- Carries an underwater vehicle's propeller and joins it to a magnet rotor. It runs wholly in sea water, to 100 m.
- Datum: the shoulder on which a collar (bores 6.1 and 8 mm) seats.
- Aft of the datum: propeller hub from 6 to 27 mm, bore 6.1; drive pin, 2 mm, at 7.5; face of an M6 dome nut at 28.6, its hole 7.2 deep.
- Forward of it: plain bushes, bore 8.05, at 8.5 to 18.5, 118.5 to 128.5 and 130.5 to 140.5 mm.
- A set collar, bore 8, clamps at 110.3 to 118.3.
- Magnet rotor: reamed bore of 8 mm from 140.7 to 166.5, with a 3 mm cross pin at 143.7, parallel to the drive pin.
- Up to 3 N m when the magnets slip; 20 N thrust; 2,500 rpm.
- Yearly need: 20.

Torque and wear in sea water settle this part. It is cold-drawn 316 bar, yield 500 MPa, turned at both ends and ground on the journal.

The journal is 7.97 mm, which leaves 0.08 mm of play in the bushes for a film of water. The aft end steps down to 6 mm, to take the hub and the M6 nut, and the step is the shoulder for the collar.

The weakest place is the 2 mm pin hole through the 6 mm stub. At 3 N m the net section sees 3,000 x 3 / 87 = 103 MPa in shear, about a third of what the bar stands.

The shaft is 200 mm long: 34.5 aft of the shoulder and 165.5 forward. Both ends stop about 1 mm short of the floors of nut and rotor. Chamfers lead it into the bores. Both pin holes are drilled in one jig, so they stay parallel.

CAD program (OpenSCAD, mm):

```openscad
// Propeller shaft, forward along X from its aft end; the shoulder is at X = 34.5.
//
// PROP_X, CUP_X, SHAFT_X and SHAFT_END_X count from a point 9.5 mm forward of the shoulder.

$fn = 96;

SHAFT_D = 8;
RUNNING = 0.03;  // off a shaft's diameter
PROP_X = -26;
PROP_HUB_L = 21;
PROP_PIN_D = 2;
PROP_SLOT_DEPTH = 3;
END_FLOAT = 0.2;
FLANGE_T = 1;
COLLAR_X = PROP_X + PROP_HUB_L / 2;
COLLAR_STEP = 6;
CUP_X = 128;
CARRIER_PILOT_L = 2;
WET_ROTOR_X = CUP_X + CARRIER_PILOT_L + FLANGE_T + END_FLOAT;
WET_PIN_X = 3;
WET_PIN_D = 3;
SHAFT_END_X = 156;
SHAFT_X = -44;
STUB_D = 6;
SHAFT_L = SHAFT_END_X - SHAFT_X;
SHAFT_STEP_X = COLLAR_X + COLLAR_STEP - SHAFT_X;
SHAFT_R = (SHAFT_D - RUNNING) / 2;
SHAFT_OUTSIDE = [
    [0, STUB_D / 2 - 0.7],
    [0.7, STUB_D / 2],
    [SHAFT_STEP_X, STUB_D / 2],
    [SHAFT_STEP_X, SHAFT_R - 0.2],
    [SHAFT_STEP_X + 0.5, SHAFT_R],
    [SHAFT_L - 0.5, SHAFT_R],
    [SHAFT_L, SHAFT_R - 0.5]
];
PROP_PIN_X = COLLAR_X - PROP_SLOT_DEPTH / 2;

// A solid turned about X: its outside from aft to fore, closed by the axis.
module turned(outside) {
    rotate([0, 90, 0])
        rotate_extrude()
            polygon(concat(
                [for (p = outside) [p[1], p[0]]],
                [[0, outside[len(outside) - 1][0]], [0, outside[0][0]]]
            ));
}

// What one hole takes away, along -Z from a place at radius r on the shaft.
module radial_hole(x, r, d, depth) {
    proud = 1.5;
    translate([x, 0, r - depth])
        cylinder(d = d, h = depth + proud);
}

difference() {
    turned(SHAFT_OUTSIDE);
    radial_hole(PROP_PIN_X - SHAFT_X, STUB_D / 2, PROP_PIN_D, STUB_D + 1);
    radial_hole(WET_ROTOR_X + WET_PIN_X - SHAFT_X, SHAFT_R, WET_PIN_D, SHAFT_D + 1);
}
```
